Site cables and coil leads of a 75 kVA transformer meet at eight copper bars, which this part carries in front of the coils. 300 a year.

In mm from its centre, x right, z up:
- Bars: centred at x ±85, ±140, ±195, ±250, on M5 screws at z ±8. A tail 5 thick and 30 high turns back, its near face 20 right of each centre, inside radius 5.
- Behind each bar at z −35: an M10 bolt's head, 22.3 across, 5.8 deep, which mustn't fall back.
- Steel brackets behind: M8, x ±282, z ±150.
- Covers, removed from the front: M5, x ±45 and ±290, z −42.
- Fuse rail: M5, x 107 and 282, z 118.
- Cores, leads and looms are tied to it.
- 3 kV for a minute between left and right bars; air at 80 °C.
- Room: 750 wide.

The bars need an insulating wall that stays stiff at 80 °C, so I chose 10 mm G10 glass-epoxy laminate. It is routed and drilled from sheet. Every pocket opens at the front, so the sheet is never turned over.

Each bolt head lies in a pocket 23 mm across and 6 mm deep, shut in by its bar. The 4 mm left behind it stops the bolt from falling back, and insulates the head from the leads.

The tails pass through slots of 13 x 36 mm. Each slot starts 1.5 mm before the bend does, so the curve doesn't ride on its edge. Its corners have a 3.5 mm radius for the cutter.

The cover holes are tapped M5 through the full 10 mm, because a nut behind would have to be held each time a cover comes off. Pairs of 5.5 mm holes, 18 mm apart, take cable ties. At 620 x 350 mm the board reaches 20 mm beyond the outermost cover screws and 25 mm above and below the bracket bolts.

The part in build123d (millimetres):

```python
"""Terminal board. Stands between the site's cables and the coils with their leads.

Drawn lying flat: heights (the brief's z) run along y, and the front face is at z = 0."""

from build123d import *

CLEAR = {3: 3.2, 4: 4.5, 5: 5.5, 6: 6.6, 8: 9, 10: 11, 12: 13.5}  # clearance holes
FLANGE = 20
BOARD = (620, 350, 10)
BOARD_CORNER = 6
GROUP_X, STUD_PITCH, STUD_Z = 167.5, 55, -35
OUTPUTS = [GROUP_X + (k - 1.5) * STUD_PITCH for k in range(4)]  # L1, L2, L3, N
INPUTS = [-x for x in OUTPUTS]  # L3, L2, L1, N
TERMINALS = INPUTS + OUTPUTS
BAR_W = 30
BAR_T = 5
BAR_SCREWS = 16
TAIL_X = BAR_W / 2 + BAR_T  # inner face of a bar's tail
HEAD_POCKET = (23, 6)
TAIL_SLOT = (13, 36, 3.5)
COVER = (225, 135, 40)
COVER_Z = -42
COVER_SCREWS = COVER[0] + FLANGE
BRACKET_X = 282
BRACKET_Z = 150
RAIL_Z = 118
RAIL_SCREWS = 175
RAIL_X = BRACKET_X - RAIL_SCREWS / 2
TIE_SPAN, SITE_TIE_Z = 18, -128  # pairs of holes for cable ties
LOOM_TIES, LEAD_TIE = [(50, 155), (-90, 155), (-230, 155)], (-60, 80)
SIGNS = (-1, 1)

with BuildPart() as board:
    with BuildSketch():
        RectangleRounded(*BOARD[:2], BOARD_CORNER)
        with Locations([(x + TAIL_X, 0) for x in TERMINALS]):
            RectangleRounded(*TAIL_SLOT, mode=Mode.SUBTRACT)
    extrude(amount=-BOARD[2])
    with Locations([(x, STUD_Z) for x in TERMINALS]):  # each stud's head is shut in here by its bar
        Hole(HEAD_POCKET[0] / 2, HEAD_POCKET[1])
    with Locations([(x, 0) for x in TERMINALS]), GridLocations(0, BAR_SCREWS, 1, 2):
        Hole(CLEAR[5] / 2)
    with Locations([(x, SITE_TIE_Z) for x in TERMINALS]), GridLocations(TIE_SPAN, 0, 2, 1):
        Hole(CLEAR[5] / 2)
    with Locations(LOOM_TIES + [(s * LEAD_TIE[0], s * LEAD_TIE[1]) for s in SIGNS]), GridLocations(0, TIE_SPAN, 1, 2):
        Hole(CLEAR[5] / 2)
    with Locations((RAIL_X, RAIL_Z)), GridLocations(RAIL_SCREWS, 0, 2, 1):
        Hole(CLEAR[5] / 2)
    with GridLocations(2 * BRACKET_X, 2 * BRACKET_Z, 2, 2):
        Hole(CLEAR[8] / 2)
    with Locations([(s * GROUP_X, COVER_Z) for s in SIGNS]), GridLocations(COVER_SCREWS, 0, 2, 1):  # tapped M5
        Hole(2.5)

result = board.part
```
